Some tools of a turret press can be turned to any angle. Design the guide that leads such a tool's square punch, turns it and holds the sheet down. Heights are from the guide's foot.

- It slides in a rotating sleeve with a bore of 48 mm, from 0 to 56 mm. A keyway 6.02 mm wide runs along this bore, out to 27.5 mm from the axis.
- Above 56 mm the sleeve opens to 63 mm.
- A lifter spring, 49.5 to 58.5 mm across, stands at 56 mm and needs 55 mm of height.
- The punch has a body of 31.72 mm up to 117 mm, a keyway 6.02 mm wide and 3.5 mm deep from 21 to 57 mm, and a point 20 mm square.
- A spring collar, 50 mm across, presses on the guide at 117 mm. Allow for 17 kN, a tenth of the force in 6 mm steel.
- The guide drops up to 22 mm. The punch moves up to 12 mm further.
- Punch and die may differ by 0.3° in all.
- 80 a year.

The punch has to follow the sleeve's angle with as little play as possible. One hole of 6 mm through the guide's wall takes a pressed dowel that stands out at both ends. Its inner end runs in the punch's keyway and its outer end in the sleeve's, so only two small plays add up.

The hole lies 40 mm above the foot. When the guide has dropped 22 mm the dowel is at 18 mm, still inside the sleeve's keyway.

I use 16MnCr5, turned, case-hardened, ground and honed, because both cylinders slide at every hit. The outside is 47.97 mm and the bore 31.75 mm, each with 0.03 mm of play.

The foot is 5 mm thick. Its opening, 20.5 mm square, is cut by wire and clears the point by 0.25 mm on each side.

The flange is 62 mm across, so it covers the lifter spring and still passes into the sleeve's 63 mm bore. Under it, at the grinding run-out, 17 kN gives 17,000 / 925 = 18 MPa.

The model, in OpenSCAD:

```openscad
// Index guide. Its foot lies at z = UPPER_Z, which is 992; heights above the foot count from there.

$fn = 180;

CLOSE = 0.03;
PASS_Z = 970;
FEED_GAP = 22;
UPPER_Z = PASS_Z + FEED_GAP;

// thick-turret tooling, size B: guides and dies have that standard's diameters
guide = 48;
sleeve = 60;
body = 31.75;
key = 6;

GUIDE_H = 117;
FLANGE_T = 6;
GUIDE_TOP = UPPER_Z + GUIDE_H;
STRIPPER_T = 5;
STRIPPER_GAP = 0.5;
SQUARE_POINT = 20;
GUIDE_KEY_Z = UPPER_Z + 40;

eps = 0.01;

// Points of an arc about c, from angle a to angle b.
function arc(c, r, a, b, steps = 12) =
    [for (i = [0 : steps]) let (t = a + (b - a) * i / steps) c + r * [cos(t), sin(t)]];

// The run-out of a ground diameter d under a shoulder z, from the bottom up.
function relief(d, z, r = 0.6) =
    let (floor_r = d / 2 - r - 0.01, end = z - (2 * r + 0.8))
    concat(
        [[d / 2, end]],
        arc([floor_r + r, end + r], r, 270, 180),
        arc([floor_r + r, z - r], r, 180, 90)
    );

// Its foot is the stripper, which holds the sheet down.
module guide_body(opening) {
    flange = GUIDE_TOP - FLANGE_T;
    floor_z = UPPER_Z + STRIPPER_T;
    guide_r = (guide - CLOSE) / 2;
    flange_r = sleeve / 2 + 1;
    body_r = body / 2;
    foot_chamfer = 1;
    top_chamfer = 0.5;
    floor_fillet = 0.5;

    rotate_extrude()
        polygon(concat(
            [
                [opening / 2, UPPER_Z],
                [guide_r - foot_chamfer, UPPER_Z],
                [guide_r, UPPER_Z + foot_chamfer]
            ],
            relief(guide - CLOSE, flange),
            [
                [flange_r, flange],
                [flange_r, GUIDE_TOP - top_chamfer],
                [flange_r - top_chamfer, GUIDE_TOP],
                [body_r + top_chamfer, GUIDE_TOP],
                [body_r, GUIDE_TOP - top_chamfer]
            ],
            arc([body_r - floor_fillet, floor_z + floor_fillet], floor_fillet, 0, -90),
            [[opening / 2, floor_z]]
        ));
}

module square_outline(gap) {
    r = 0.5 + gap / 2;
    offset(r = r)
        square(SQUARE_POINT + gap - 2 * r, center = true);
}

difference() {
    guide_body(SQUARE_POINT - 2);

    translate([0, 0, UPPER_Z - eps])
        linear_extrude(height = STRIPPER_T + 2 * eps)
            square_outline(STRIPPER_GAP);

    translate([0, 0, GUIDE_KEY_Z])
        rotate([0, 90, 0])
            cylinder(d = key, h = guide);
}
```
